This cover closes the top and both sides of a glue robot's base and takes a 100 N leaning hand; 300 are needed a year. Measure x from the middle, y back from the console's edge, z down from the top face: M4 fixings lie at (0 and ±218.5, 12), (±200.5, 27), (±196, 509) and (±22, 63.8 and 463.2), the base plate is 454 wide with its underside at z 135, the console's cheeks, 455 apart inside, end at y 21, and the rear panel's face is at y 518.5. A neck 80 wide sweeps y 85 to 447 through the top, column blocks cross both sides at y 386 to 476 below z 43, with cable ports up to z 20, ribs are welded under x ±81, and the right side takes an M4 earth screw at (y 490, z 57) and a 330 x 112 hatch centred on (205, 65), its M4 screws 310 x 74 apart.

Top and sides are one sheet of 1.5 mm steel, laser-cut and folded down twice, so no seam runs along the two long edges. It is 458 wide outside, which leaves 0.5 mm a side round the base plate, and the sides end at z 133.5, overlapping the plate's edge.

The sides start at y 21.4, 0.4 behind the console's cheeks. In front of that only a flat tongue 452 wide runs on between the cheeks, to reach the front screws.

The opening is 86 wide from y 76 to 456: 3 mm beside the neck and 9 at each end. The side notches run from y 384 to 478 and up to z 17, which clears the blocks by 2 and the cable ports by 3.

The hatch's window is 286 x 96, so its nuts sit beyond the window's ends and take nothing from the opening. Free cut edges are broken 0.3 mm, because hands rest here. The welded ribs give the stiffness that a flat sheet lacks beside the opening.

The model, in build123d:

```python
"""Deck."""

from functools import cache
from build123d import *

SHEET = 1.5
BEND_R = 1.5
COVER_PLAY = 0.3  # a side, inside a folded and coated cover
BRUSHED_EDGE = 0.3  # on covers that are too large for the tumbler
CLEAR = {3: 3.4, 4: 4.5, 5: 5.5, 6: 6.6, 8: 9}
CLINCH = {3: (4.2, 6.3, 1.5), 4: (5.4, 7.9, 2)}  # hole, body, height
RIGHT = (1, 0, 0)
BOTH = (-1, 1)
SHELL_HALF, SHELL_BOTTOM, DECK_Z, DECK_FRONT, DECK_REAR, SEAM_Y = 229, 13.5, 147, 0.5, 519, 21
OPENING_HALF, OPENING_Y = 43, (76, 456)  # for the neck; a cover strip stands over it on two posts, at STRIP_POST_Y
DECK_EARTH = (490, 90)
NOTCH_Y, NOTCH_Z = (384, 478), 130  # behind the columns
CONSOLE_SCREWS = [(x, 12) for x in (-218.5, 0, 218.5)]
POSTS = [(s * 200.5, 27) for s in BOTH]
REAR_TOP_SCREWS = [(s * 196, 509) for s in BOTH]
HATCH_AT = (205, 82)
HATCH_WINDOW = (286, 96)
HATCH_SCREWS = [(a * 155, b * 37) for a in BOTH for b in BOTH]
STRIP_Y = (57, 470)
STRIP_POST, STRIP_POST_SCREW = (100, 10, 17.5), 22
STRIP_POST_Y = [y - s * (SHEET + COVER_PLAY + STRIP_POST[1] / 2) for y, s in zip(STRIP_Y, BOTH)]


def facing(way, points):
    """Seats at the points, whose z looks out of the metal."""
    return [Location(Plane(p, z_dir=way)) for p in points]


def level(z, points, at=(0, 0)):
    return [(at[0] + x, at[1] + y, z) for x, y in points]


def block(x, y, z, mode=Mode.ADD):
    (x0, x1), (y0, y1), (z0, z1) = (sorted(v) if isinstance(v, tuple) else (-v, v) for v in (x, y, z))
    with Locations((x0, y0, z0)):
        Box(x1 - x0, y1 - y0, z1 - z0, align=Align.MIN, mode=mode)


def holes(seats, d, depth):
    with Locations(*seats):
        Cylinder(d / 2, depth, align=(Align.CENTER, Align.CENTER, Align.MAX), mode=Mode.SUBTRACT)


def pocket(x, y, z, radius):
    (x0, x1), (y0, y1) = sorted(x), sorted(y)
    with BuildSketch(Plane.XY.offset(z[0])) as shape:
        with Locations(((x0 + x1) / 2, (y0 + y1) / 2)):
            RectangleRounded(x1 - x0, y1 - y0, radius)
    extrude(shape.sketch, amount=z[1] - z[0], mode=Mode.SUBTRACT)


def outline(points, plane=Plane.XY):
    """A polygon; a third number rounds that corner."""
    with BuildSketch(plane) as shape:
        Polygon(*[p[:2] for p in points], align=None)
        for p in (p for p in points if len(p) > 2):
            fillet(shape.vertices().sort_by_distance((*p[:2], 0))[0], p[2])
    return shape.sketch


def prism(points, plane, start, end, mode=Mode.ADD):
    extrude(outline(points, plane.offset(start)), amount=end - start, dir=plane.z_dir, mode=mode)


def folded(path, radius=BEND_R, t=SHEET):
    """The section of a folded sheet whose outer face follows path, turning left."""
    ways = [(Vector(b) - Vector(a)).normalized() for a, b in zip(path, path[1:])]
    normals = [Vector(-w.Y, w.X) for w in ways]
    mitres = [normals[0], *((a + b) / (1 + a.dot(b)) for a, b in zip(normals, normals[1:])), normals[-1]]
    inner = [(x + m.X * t, y + m.Y * t) for (x, y), m in zip(path, mitres)]
    rounded = lambda line, r: [line[0], *((*p, r) for p in line[1:-1]), line[-1]]
    return rounded(path, radius + t) + rounded(inner, radius)[::-1]


def break_cut_edges(part, free=lambda edge: True):
    """Breaks a cover's free cut edges on both faces; round holes lie under heads and nuts. The brush leaves a small round, drawn as a chamfer."""
    normals = {}
    for face in part.faces():
        for edge in face.edges():
            normals.setdefault(edge, []).append(face.normal_at(edge @ 0.5))
    cut = [edge for edge, (a, *b) in normals.items() if b and a.dot(b[0]) < 0.5 and not edge.is_closed and abs(edge.length - SHEET) > 0.01]
    chamfer([edge for edge in cut if free(edge)], BRUSHED_EDGE)


DECK_SCREWS = CONSOLE_SCREWS + POSTS + REAR_TOP_SCREWS
STRIP_POST_SCREWS = [(s * STRIP_POST_SCREW, y) for s in BOTH for y in STRIP_POST_Y]


@cache
def make_deck(brushed=True):
    """Top and both sides of the base; z = 0 is its top, and z runs up, so the brief's depths are negative here.
    SHELL_BOTTOM, DECK_Z, NOTCH_Z and the second numbers of DECK_EARTH and HATCH_AT are heights above the bench."""
    drop, flat = SHELL_BOTTOM - DECK_Z, SHELL_HALF - SHEET - BEND_R
    with BuildPart() as p:
        prism(folded([(SHELL_HALF, drop), (SHELL_HALF, 0), (-SHELL_HALF, 0), (-SHELL_HALF, drop)]), Plane.XZ, -DECK_REAR, -SEAM_Y - 0.4)
        block(flat, (DECK_FRONT, SEAM_Y + 1), (-SHEET, 0))
        prism([(NOTCH_Y[0], drop - 1), (NOTCH_Y[1], drop - 1), (NOTCH_Y[1], NOTCH_Z - DECK_Z, 3), (NOTCH_Y[0], NOTCH_Z - DECK_Z, 3)], Plane.YZ, -SHELL_HALF, SHELL_HALF, Mode.SUBTRACT)
        pocket((-OPENING_HALF, OPENING_HALF), OPENING_Y, (-SHEET, 0), 2)
        holes(level(0, DECK_SCREWS + STRIP_POST_SCREWS) + facing(RIGHT, [(SHELL_HALF, DECK_EARTH[0], DECK_EARTH[1] - DECK_Z)]), CLEAR[4], SHEET)
        with BuildSketch(Plane.YZ.offset(SHELL_HALF)):
            with Locations((HATCH_AT[0], HATCH_AT[1] - DECK_Z)):
                RectangleRounded(*HATCH_WINDOW, 8)
        extrude(amount=-SHEET, mode=Mode.SUBTRACT)
        holes(facing(RIGHT, [(SHELL_HALF, HATCH_AT[0] + y, HATCH_AT[1] + z - DECK_Z) for y, z in HATCH_SCREWS]), CLINCH[4][0], SHEET)
        if brushed:
            break_cut_edges(p.part, lambda edge: not DECK_FRONT + 1 < edge.center().Y < SEAM_Y)  # the tongue's sides lie between the console's cheeks
    return p.part


result = make_deck()
```
